The shell of a small hollow joint drive for a robot's wrists and neck. Positions run along its axis from the drive's mounting face, negative toward the motor.

- Output bearing: outer ring 36 mm, 8 mm wide, from -1 to -9. A separate 3 mm ring clamps it from the front.
- A rotating gear, 35.5 mm across and chamfered 2.2 mm at its front edge, runs from -10.5 to -14.6.
- Fixed ring gear: 38 mm, from -14.8 to -19. Stator: 40 mm, from -25.5 to -35.5. Both have three ribs of 5 mm radius that reach 2 mm beyond the gear's radius, at 60, 210 and 300°.
- End shield: seats at -40, three M2 screws on a 44 mm circle.
- Mounting: four M2.5 screws on a 42 mm circle; two M2 screws hold the clamping ring.
- The robot's plates accept 48 mm outside.
- Peak torque 15 N m; the motor's heat must get out.
- 800 a year.

Everything inside is round and must share one axis, so this is a lathe part. Aluminium 6061 turns well and leads the stator's heat outward.

The bearing seat is bored from the front, and the gear and motor seats from the rear. Between them stays a thin shoulder of 31 mm bore. A 2.5 mm cone at 45° backs it, and the rotating gear's chamfer clears the cone. The bearing's seat is 0.05 mm shallow, so the clamping ring really presses on the bearing.

The ring gear's bore is 37.96 mm. Warming the housing by 100 K opens it by about 0.09 mm, and the gear drops in. Three round keyways back up the shrink fit: 15 N m at about 19 mm radius is some 260 N on each. Their uneven spacing lets gear and stator in one way only.

The stator's bore has 0.05 mm for adhesive. The wall there is nearly 4 mm, and 3 mm behind the keyways.

The model, in CadQuery:

```python
"""Small housing."""

import math
import cadquery as cq

PITCH = {1.6: 0.35, 2: 0.4, 2.5: 0.45, 3: 0.5, 4: 0.7, 5: 0.8, 6: 1, 8: 1.25, 10: 1.5}
BOND = 0.05
CLAMP = 0.05  # the output bearing stands so far out of its seat, and the retainer presses its split ring shut
HAUNCH = 2.5
RETAINER, RETAINER_LIP = 3, 1  # the ring that keeps the output bearing in: its thickness, and what of it lies over the bearing
RETAINER_SCREW = (2, 8)
KEYWAYS, KEYWAY_D, KEYWAY_DEPTH = (60, 210, 300), 10, 2  # round grooves in the housing; they are uneven, so that ring gear and stator go in one way only
SHIELD_SCREWS = (0, 120, 240)


def polar(radius, degrees):
    return radius * math.cos(math.radians(degrees)), radius * math.sin(math.radians(degrees))


def turned(*corners):
    """A body of revolution about z, from corners (diameter, z), or (diameter, z, chamfer)."""
    points = []
    for a, b, c in zip(corners[-1:] + corners[:-1], corners, corners[1:] + corners[:1]):
        p = cq.Vector(b[0] / 2, b[1])
        if len(b) > 2:
            points += [p + (cq.Vector(n[0] / 2, n[1]) - p).normalized() * b[2] for n in (a, c)]
        else:
            points.append(p)
    return cq.Workplane("XZ").polyline([(p.x, p.y) for p in points]).close().revolve(360, (0, 0, 0), (0, 1, 0))


def tap_depths(d, length):
    """How deep a blind hole is tapped and drilled for a screw that enters by length."""
    return length + 1.5 * PITCH[d], length + 3.5 * PITCH[d]


def tapped(body, spots, z, d, length, way=-1):
    """Blind threads that go from level z into the body, down (way -1) or up (way 1)."""
    thread, drilled = tap_depths(d, length)
    core = d - PITCH[d]
    hole = turned((0, z), (d, z), (d, z + way * thread), (core, z + way * thread),
                  (core, z + way * drilled), (0, z + way * (drilled + 0.3 * core)))
    for x, y in spots:
        body = body.cut(hole.translate((x, y, 0)))
    return body


# sizes
d, motor, stack = 48, 40, 10
screw, screws, circle = 2.5, 4, 42
bearing = (20, 36, 8)
gears, face = 7, 1.9
shield_screw = (2, 6)

# levels
race = (bearing[0] + bearing[1]) / 2
shrink = round(motor / 1100, 2)  # interference of the ring gear in the warmed housing
shoulder = -RETAINER_LIP - bearing[2]
gear_top = shoulder - 1
gear_end = gear_top - gears
mesh = round(gear_top - 2.2 - gears / 10 - face, 1)  # between the fixed ring gear and the output ring gear
stack_top = gear_end - 8.5
stack_end = stack_top - stack
end = stack_end - 4.5  # rear face of the housing
back = end - 3  # rear face of the end shield

gear_d = motor - 2
shield_spots = [polar((motor + d) / 4, a) for a in SHIELD_SCREWS]
mounts = [polar(circle / 2, 360 / screws * (k + 0.5)) for k in range(screws)]
retainer_spots = [polar(circle / 2, 720 / screws * k) for k in range(screws // 2)]
keyway_spots = [polar((gear_d - KEYWAY_D) / 2 + KEYWAY_DEPTH, a) for a in KEYWAYS]

seat, bore, gear, room = bearing[1], motor + BOND, gear_d - shrink, gear_d - 1.5
part = turned(
    (seat, -RETAINER, 0.4),
    (d - BOND, -RETAINER, 0.3),
    (d - BOND, end, 0.3),
    (bore, end, 0.4),
    (bore, stack_top),
    (gear, stack_top, 0.3),
    (gear, mesh),
    (room, mesh),
    (room, gear_top, HAUNCH),
    (race + 3, gear_top),
    (race + 3, shoulder + CLAMP),
    (seat, shoulder + CLAMP),
)
keyways = (
    cq.Workplane("XY", origin=(0, 0, end))
    .pushPoints(keyway_spots)
    .circle(KEYWAY_D / 2)
    .extrude(mesh - end)
)
part = part.cut(keyways)
part = tapped(part, mounts, -RETAINER, screw, 2 * screw + 1)
part = tapped(part, retainer_spots, -RETAINER, RETAINER_SCREW[0], RETAINER_SCREW[1] - RETAINER)
part = tapped(part, shield_spots, end, shield_screw[0], shield_screw[1] + back - end, way=1)

result = part
```
